One support carries a centrifuge's lid lock and ties its front panel and bezel to the base at the left; 1,000 a year. In mm left of the spindle, ahead of it and above the bench, it meets the base's top (21.5 up; M4 screws come up through plain holes at 159 left, 200 and 218 ahead), the panel's side return (inner face 171.3 left), two bezel posts on a 40° slope at (162, 200, 201) and (162, 168, 228), and the cover's M4 stud at 166 ahead, 208 up, onto which it slides rearwards, with a release hole 10 below. An upright face 157.5 ahead takes the pawl's pivot (98 left, 212 up), solenoid (M3 at 116.5 and 131.5 left, 187 up) and two switches (M2, 9.5 apart, about (81, 216) and (111, 152)); the pawl's spring bears at (87, 170, 196), a tugged lid lifts the pivot with 33 N, and acid may drip.

Pawl, solenoid and switches sit on one plate, so cut holes set their positions and nothing needs adjusting. The bracket is laser cut and bent from 1.5 mm stainless steel, which needs no coat against drips of water and weak acids and can be spot welded to the panel. Hydrochloric acid pits it, so where that is used the bracket must be looked over at each service.

A tug on the lid acts about 72 mm inboard of the side wall: 33 × 72 = 2.4 N m. The side wall alone, 1.5 mm thick, would bend easily under this. The lock plate and side wall are therefore joined by a bend 147 mm high and work as an angle.

A foot turns inwards and holds pressed-in M4 nuts, in 5.4 mm holes, for the base screws, and a sloping flange meets the bezel's posts. The side wall has a 4.4 mm slot, open to the rear, that slides over the cover's stud. A 6 mm hole lets the release tool through.

A small tab folded forwards from the lock plate seats the spring and stops the freed pawl. The upright slot, 18 × 6.5 mm, lets a screwdriver reach the lower bezel screw.

The model, in OpenSCAD:

```openscad
// Left front bracket. Spot welded in the front panel.

$fn = 96;
eps = 0.01;

T = 1.5;  // sheet; every bend's inner radius is one thickness
HALF = 173;
BOTTOM = 20;
FLOOR = BOTTOM + T;
INSIDE = HALF - T - 0.2;
SIDE_FRONT = -212;
SLANT = 40;
RELEASE_HOLE = [-166, 198];  // a thin screwdriver pushed in here frees the lid when there is no power
GUIDE_STUD = [-166, 208];
FRONT_SCREWS = [for (y = [-218, -200]) [-159, y]];
BEZEL_FRONT = -247;
CREASE = 206;
BRACKET_N = -34;
BEZEL_POSTS = [for (v = [33, 75]) [-162, v]];
LATCH_FACE = -157.5;
PAWL = [-98, 212];
PAWL_T = 3;
PAWL_TAIL = [-3, 4.5, -43];
PADDLE_X = PAWL[0] + PAWL_TAIL[0] - 2 * PAWL_T;  // the face that solenoid and screwdriver push
SPRING_AT = [-170, 196];
SPRING_SEAT = -87;
SOLENOID = [PADDLE_X - 17, 187];
SOLENOID_HOLES = [-7.5, 7.5];
LID_SWITCH = [-81, 216];
LATCH_SWITCH = [-111.1, 152];
SWITCH_HOLES = [-4.75, 4.75];
X = [1, 0, 0];
Y = [0, 1, 0];
Z = [0, 0, 1];
SLOPE_Z = [0, -sin(SLANT), cos(SLANT)];

x = -(INSIDE - T);
low = FLOOR + 2 * T;
back = LATCH_FACE - T;
a = from_slope([x, 24, BRACKET_N - 2 * T]);
b = from_slope([x, 82, BRACKET_N - 2 * T]);
heel = 45;  // the bracket is an angle between these heights, to bear a pull on the locked lid
neck = 192;
edge = SPRING_SEAT - T;

// A point given along the bezel's slope, in the part's frame.
function from_slope(p) = [
    p[0],
    BEZEL_FRONT + p[1] * cos(SLANT) - p[2] * sin(SLANT),
    CREASE + p[1] * sin(SLANT) + p[2] * cos(SLANT)
];

module on_slope() {
    translate([0, BEZEL_FRONT, CREASE]) rotate([SLANT, 0, 0]) children();
}

// A bend and its leg. edge: the middle of the sheet's edge, on the inner face;
// out: away from the sheet; up: the side that it bends to.
module flange(edge, out, up, width, length, t = T) {
    along = cross(out, up);
    step = 3.75;
    multmatrix([
        [out[0], up[0], along[0], edge[0]],
        [out[1], up[1], along[1], edge[1]],
        [out[2], up[2], along[2], edge[2]],
        [0, 0, 0, 1]
    ])
        linear_extrude(width, center = true)
            polygon(concat(
                [for (i = [-90 : step : 0]) [2 * t * cos(i), t + 2 * t * sin(i)]],
                [[2 * t, t + length], [t, t + length]],
                [for (i = [0 : -step : -90]) [t * cos(i), t + t * sin(i)]],
                [[-eps, 0], [-eps, -t]]  // runs into the sheet
            ));
}

module side_plate() {
    translate([x - T, 0, 0]) rotate([90, 0, 90]) linear_extrude(T) difference() {
        polygon([
            [-226, low], [-192, low], [-192, heel], [back, heel],
            [back, b[2]], [b[1], b[2]], [a[1], a[2]],
            [SIDE_FRONT + 1, 186], [SIDE_FRONT + 1, 166], [-226, 166]
        ]);
        translate([GUIDE_STUD[0] + 10, GUIDE_STUD[1]])
            hull() for (k = [-10.5, 10.5]) translate([k, 0]) circle(d = 4.4);
        translate(RELEASE_HOLE) circle(3);
    }
}

module latch_plate() {
    translate([0, LATCH_FACE + T, 0]) rotate([90, 0, 0]) linear_extrude(T) difference() {
        polygon([
            [x + T, heel], [-150, heel], [-135, 120], [-103, 142], [-103, 160],
            [edge, 184], [edge, 207], [-69, 207], [-69, 221], [-112, 221],
            [-152, neck], [x + T, neck]
        ]);
        for (k = SOLENOID_HOLES) translate(SOLENOID + [k, 0]) circle(d = 3.4);
        for (k = SWITCH_HOLES) {
            translate(LID_SWITCH + [k, 0]) circle(d = 2.4);
            translate(LATCH_SWITCH + [0, k]) circle(d = 2.4);
        }
        translate(PAWL) circle(d = 4.2);
        // lets a screwdriver reach the lower bezel screw
        translate([BEZEL_POSTS[0][0], 150])
            hull() for (k = [-1, 1]) translate([0, k * (18 - 6.5) / 2]) circle(d = 6.5);
    }
}

difference() {
    union() {
        side_plate();
        flange([x, -209, low], -Z, X, 34, 17);
        flange((a + b) / 2, SLOPE_Z, X, norm(b - a), 13);
        flange([x, back, (heel + neck) / 2], Y, X, neck - heel, eps);
        latch_plate();
        flange([edge, LATCH_FACE, SPRING_AT[1]], X, -Y, 12, 17);  // the spring's seat, and the freed pawl's stop
    }
    for (p = FRONT_SCREWS)
        translate([p[0], p[1], FLOOR - T]) cylinder(r = 2.7, h = 3 * T);
    on_slope() for (p = BEZEL_POSTS)
        translate([p[0], p[1], BRACKET_N - 2 * T]) cylinder(r = 2, h = 3 * T);
    translate([SPRING_SEAT - T, SPRING_AT[0], SPRING_AT[1]])
        rotate([0, 90, 0]) cylinder(r = 2, h = 3 * T);
}
```
